- Swings a toy robot's arm out from its chest, from 8° to 84° off the car's length. One is used on each side. Heights in mm from the chest plate's top.
- Chest: a post Ø3.1, 13.4 high, slightly tapered. A socket in the bonnet takes its tip and starts at height 10. The plate, 1.5 thick, ends about 4 from the post's axis.
- Forearm: an upright pin Ø2, 36.5 from the post, turns in a fork open from -2.2 to 3.5. The pin must be fixed in the bar, and is knurled there.
- Drive: a slider between -1.7 and -3.3 moves 11 along the car. Its slot, 2.7 wide, lies at 45°.
- Worst load: the toy lifted by one arm, 3.6 N at the forearm's pin.
- 400,000 a year; greased.

The slider's travel fixes the drive pin's place. For 11 mm at 45° to swing the bar from 8° to 84°, the radius is 11 × cos 45° / (sin 39° + sin 37°) = 6.3 mm. There a 2.6 mm pin reaches down past the plate's edge and through the slot. Its upper part is thicker, 2.85 mm.

Lifting the toy by an arm bends the bar with 3.6 × 36.5 = 131 N mm. Upright, at 3 × 5.4 mm, it sees 131 / 14.6 = 9 MPa. The same moment tries to tilt it on its post, so the hub is 9.7 mm tall and nearly fills the height under the bonnet.

The fork lies lower than the hub's foot, so the bar drops 2.2 mm on its way out. The eye grips the steel pin in a 1.98 mm hole. Glass-filled nylon suits both the stiffness and that press fit. The bar is straight in plan and symmetric, so one moulding serves left and right.

CAD program (FreeCAD, mm):

```python
"""Rear bar. Its z = 0 lies 2.85 above the chest plate's top."""

import math
import FreeCAD as App
import Part
from FreeCAD import Vector

RIB_DRAFT = 0.6
PIN = 2  # steel pin in the eye
LEAD_IN = 0.4
STIFF_GRIP = 1.98
BAR_L, BAR_H, BAR_T, BAR_EYE, BAR_PLAY = 36.5, 5.4, 3, 5, 0.15
BAR_DROP = 2.2  # each bar falls toward its eye, so that the forearm passes under the roof's edge
BAR_CRANK = [(14, 0, 20), (23, -BAR_DROP, 10)]
POST_D = 3.1
POST_PLAY = 0.1
BAR_HUB = 5.6
BAR_HUB_H = 9.7
CAM_PIN = 2.6
CAM_PIN_R = 6.3
FRAME_T = 1.5
SLIDER_TOP, SLIDER_T = -1.7, 1.6


def lean(height, draft=RIB_DRAFT):
    return abs(height) * math.tan(math.radians(draft))


def post(y, z, d, height, draft=0):
    """A round boss or hole that starts with diameter d at height z."""
    base, way = Vector(0, y, z), Vector(0, 0, math.copysign(1, height))
    if draft:
        return Part.makeCone(d / 2, d / 2 - lean(height, draft), abs(height), base, way)
    return Part.makeCylinder(d / 2, abs(height), base, way)


def mouth(y, z, d):
    """The lead-in of a hole, from its lower end inward."""
    return post(y, z, d + 2 * LEAD_IN, LEAD_IN + 0.1, 45)


def band_side(offset):
    """Points along the cranked bar, at an offset above its middle line."""
    (y1, z1, r1), (y2, z2, r2) = BAR_CRANK
    slope = math.atan2(z1 - z2, y2 - y1)
    reach = math.tan(slope / 2)
    points = [Vector(-BAR_T, 0, offset)]
    for t in (0, slope / 2, slope):
        r = r1 + offset
        points.append(Vector(-BAR_T, y1 - r1 * reach + r * math.sin(t), z1 - r1 + r * math.cos(t)))
    for t in (slope, slope / 2, 0):
        r = r2 - offset
        points.append(Vector(-BAR_T, y2 + r2 * reach - r * math.sin(t), z2 + r2 - r * math.cos(t)))
    points.append(Vector(-BAR_T, BAR_L, offset - BAR_DROP))
    return points


def band_edges(p):
    """Line, arc, line, arc, line through the points of one side."""
    return [
        Part.LineSegment(p[0], p[1]).toShape(),
        Part.Arc(p[1], p[2], p[3]).toShape(),
        Part.LineSegment(p[3], p[4]).toShape(),
        Part.Arc(p[4], p[5], p[6]).toShape(),
        Part.LineSegment(p[6], p[7]).toShape(),
    ]


def blade(parting):
    """The bar's side profile, which thins both ways from the height `parting`."""
    top, bottom = band_side(BAR_H / 2), band_side(-BAR_H / 2)[::-1]
    profile = Part.Wire(
        band_edges(top)
        + [Part.LineSegment(top[-1], bottom[0]).toShape()]
        + band_edges(bottom)
        + [Part.LineSegment(bottom[-1], top[0]).toShape()]
    )
    strip = Part.Face(profile).extrude(Vector(2 * BAR_T, 0, 0))

    wide, thin = BAR_T / 2, BAR_T / 2 - lean(BAR_H)
    low, high = parting - BAR_H, parting + BAR_H
    corners = [(thin, low), (wide, parting), (thin, high), (-thin, high), (-wide, parting), (-thin, low)]
    points = [Vector(x, -1, z) for x, z in corners]
    wedge = Part.Face(Part.makePolygon(points + points[:1])).extrude(Vector(0, BAR_L + 2, 0))
    return strip.common(wedge)


# A bar along y from its hub in the chest to its eye in the forearm; z = 0 is its middle at the hub
parting = -BAR_DROP / 2
hub = (-BAR_H / 2, BAR_HUB_H - BAR_H / 2)
eye = (-BAR_DROP - BAR_H / 2, BAR_H / 2 - BAR_DROP)

bosses = [
    post(y, parting, d, end - parting, RIB_DRAFT)
    for y, d, ends in ((0, BAR_HUB, hub), (BAR_L, BAR_EYE, eye))
    for end in ends
]
bar = blade(parting).multiFuse(bosses).removeSplitter()

for hole in (
    post(0, hub[0], POST_D + POST_PLAY, BAR_HUB_H, RIB_DRAFT),
    mouth(0, hub[0], POST_D),
    post(BAR_L, eye[0], STIFF_GRIP, BAR_H),
    mouth(BAR_L, eye[0], PIN),
):
    bar = bar.cut(hole)

# runs in the slider
cam_pins = [
    post(CAM_PIN_R, -BAR_H / 2, d, long)
    for d, long in ((BAR_T - 0.15, -FRAME_T), (CAM_PIN, SLIDER_TOP - SLIDER_T - 2 * BAR_PLAY))
]

result = bar.multiFuse(cam_pins).removeSplitter()
Part.show(result)
```
